Under the aluminium foot of a circuit board mill, this ring slides over the copper at up to 127 mm/s and sets how deep the cutter goes. It presses with 26 N and mustn't scratch. The foot's floor is 3.5 mm thick, with a 7 mm hole on the cutter's axis, and the sliding face must lie 3.5 mm below it. Tools up to 3.175 mm thick turn inside. Suction from above has to draw dust away even while the ring lies flat on the board. The ring wears, and is exchanged by hand without loosening anything else. 100 a year for new machines.

A soft, slippery plastic spares the copper, so I turn the ring from acetal. The collar is 10 mm across and 3.5 mm thick, and its lower edge is bevelled to 9 mm, so it slides over burrs. With a 5 mm bore and the air slot taken off, 36 mm² rests on the board; 26 N gives 0.7 N/mm². The bore leaves 0.9 mm round the thickest tool.

Across the sliding face runs a slot 2 mm wide and 1.2 mm deep. It lets air in from both sides when the ring lies flat, past the cutter and up through the bore.

The neck is 6.95 mm, 0.05 mm under its hole. Above the floor it ends in a 7.25 mm barb with a tapered nose, which snaps behind the edge. Two crossed slits 1 mm wide part nose and neck into four fingers down to the collar, and the barb's back slopes from 6.95 up to 7.25 mm over a height of 0.3 mm. A closed neck 0.08 mm over its hole couldn't be exchanged by hand: squeezing it takes about 12 N/mm² over 77 mm², which at a friction of 0.2 holds it with some 180 N, and a square barb doesn't let go. A finger has only to bend in by 0.125 mm, 3.8 mm above the collar. With a second moment of 0.334 mm⁴ and acetal's 2800 N/mm² that takes 3 × 2800 × 0.334 × 0.125 / 3.8³ = 6.4 N, and strains its root by 2%, which acetal stands. The four press with 26 N; on the barb's slope of 1 in 2 the ring comes out with 26 × (0.5 + 0.2) / (1 - 0.5 × 0.2) = 20 N, and over the gentler nose it goes in with 17 N. When the foot lifts, the ring hangs 0.05 mm lower; on the board the 26 N holds its collar against the floor, so the cutting depth stays true. The sliding face is finished in a second chucking, since the cutting depth is measured from it.

The part in FreeCAD (millimetres):

```python
"""Wear ring. A barb keeps it in the foot; the slot lets air sweep past the cutter while the ring lies on the board."""

import FreeCAD as App
import Part
from FreeCAD import Vector

SOLE_FLOOR = 3.5
RING_D, RING_T, RING_BORE, RING_BARB, RING_NOSE, AIR_SLOT, AIR_SLOT_DEPTH = 7, 3.5, 5, 7.25, 1.2, 2, 1.2
RING_PLAY, RING_SLIT = 0.05, 1


def turned(*profile):
    """A round piece from its outline of (diameter, z)."""
    points = [Vector(d / 2, 0, z) for d, z in profile]
    half = Part.Face(Part.makePolygon(points + points[:1]))
    return half.revolve(Vector(0, 0, 0), Vector(0, 0, 1), 360)


d, top = RING_D - RING_PLAY, SOLE_FLOOR + RING_NOSE
ring = turned((RING_BORE, -RING_T), (9, -RING_T), (10, 0.5 - RING_T), (10, 0), (d, 0), (d, SOLE_FLOOR), (RING_BARB, SOLE_FLOOR + 0.3),
              (RING_D - 0.5, top), (RING_BORE, top))
ring = ring.cut(Part.makeBox(12, AIR_SLOT, AIR_SLOT_DEPTH, Vector(-6, -AIR_SLOT / 2, -RING_T)))
for x, y in ((8, RING_SLIT), (RING_SLIT, 8)):  # four fingers, which snap in and out by hand
    ring = ring.cut(Part.makeBox(x, y, top, Vector(-x / 2, -y / 2, 0)))

result = ring.removeSplitter()
Part.show(result)
```
